- Covers one end of a three-pole rotor core, so that wire can be wound over it; one at each end.
- Core: 13 mm across; poles 2.2 mm wide at 120°; centre 4.2 mm across; pole heads begin at 11.2 mm diameter, with 2.2 mm openings between them.
- The slots carry a 0.15 mm insulating coat, and the wire should meet no step.
- One end of the core has a 1.02 mm peg on each pole, 3.8 mm from the axis and 0.25 mm high.
- Shaft: knurled, 2.2 mm.
- Each pole takes 100 turns of 0.21 mm wire, piled 2.1 mm high and out to 5.4 mm radius.
- The magnets' bore is 13.6 mm. 17,000 rpm.
- 600,000 a year.

The same moulding serves both ends if it has room for the pegs, so I sink three pits of 1.15 x 0.25 mm into the face that lies on the core. At the other end they stay empty.

The outline follows the core, but 0.15 mm fuller along the slots. It therefore stands flush with the coat, and the wire runs over one even surface. The floor is 0.8 mm thick.

At 17,000 rpm the turns want to slide outward. A lip on each pole, 1 mm high and 0.85 mm thick, holds the lower half of the winding; the core's own pole heads hold the long sides.

The outside is 12.6 mm, 0.2 mm inside the core's edge all round, so plastic never comes nearest the magnets. A 2.12 mm bore grips the knurl by 0.08 mm. PA6, injection moulded and parted on the core face, needs no undercut.

CAD program (FreeCAD, mm):

```python
"""Core insulator."""

import FreeCAD as App
import Part
from FreeCAD import Vector

BITE = 0.08
GAP = 0.15
POLES = 3
KNURL_D = 2.2
CORE_HUB_D = 4.2
CORE_BORE = KNURL_D - BITE
TOOTH_W, SLOT_D, SLOT_MOUTH = 2.2, 11.2, 2.2
PEG_D, PEG_H, PEG_R = 1, 0.25, 3.8  # half-sheared pegs lock the laminations into one stack
INSULATOR_D, INSULATOR_T, LIP_H = 12.6, 0.8, 1
LINING = 0.15  # room for the epoxy that is fused onto the stack's slots; the insulators stand flush with it


def polar(shape, start=0):
    """Copies of the shape around z, one per pole."""
    return [
        shape.rotated(Vector(0, 0, 0), Vector(0, 0, 1), start + i * 360 / POLES)
        for i in range(POLES)
    ]


# Three T-shaped poles, the first on +x; lining narrows the slots between them.
# The rim is taller than the teeth: it leaves a lip on each pole, which keeps the coil in
rim = Part.makeCylinder(INSULATOR_D / 2, INSULATOR_T + LIP_H)
rim = rim.cut(Part.makeCylinder(SLOT_D / 2 - LINING, INSULATOR_T + LIP_H))
mouth = Part.makeBox(
    INSULATOR_D / 2,
    SLOT_MOUTH,
    INSULATOR_T + LIP_H,
    Vector(SLOT_D / 2 - INSULATOR_D / 4, -SLOT_MOUTH / 2, 0),
)
rim = rim.cut(polar(mouth, 180 / POLES))

hub = Part.makeCylinder(CORE_HUB_D / 2 + LINING, INSULATOR_T)
tooth_w = TOOTH_W + 2 * LINING
tooth = Part.makeBox(SLOT_D / 2, tooth_w, INSULATOR_T, Vector(0, -tooth_w / 2, 0))
hub = hub.multiFuse(polar(tooth)).removeSplitter()
insulator = hub.fuse(rim).removeSplitter()

bore = Part.makeCylinder(CORE_BORE / 2, INSULATOR_T)
# room for the last lamination's pegs
peg = Part.makeCylinder((PEG_D + GAP) / 2, PEG_H, Vector(PEG_R, 0, 0))

result = insulator.cut([bore] + polar(peg)).removeSplitter()
Part.show(result)
```
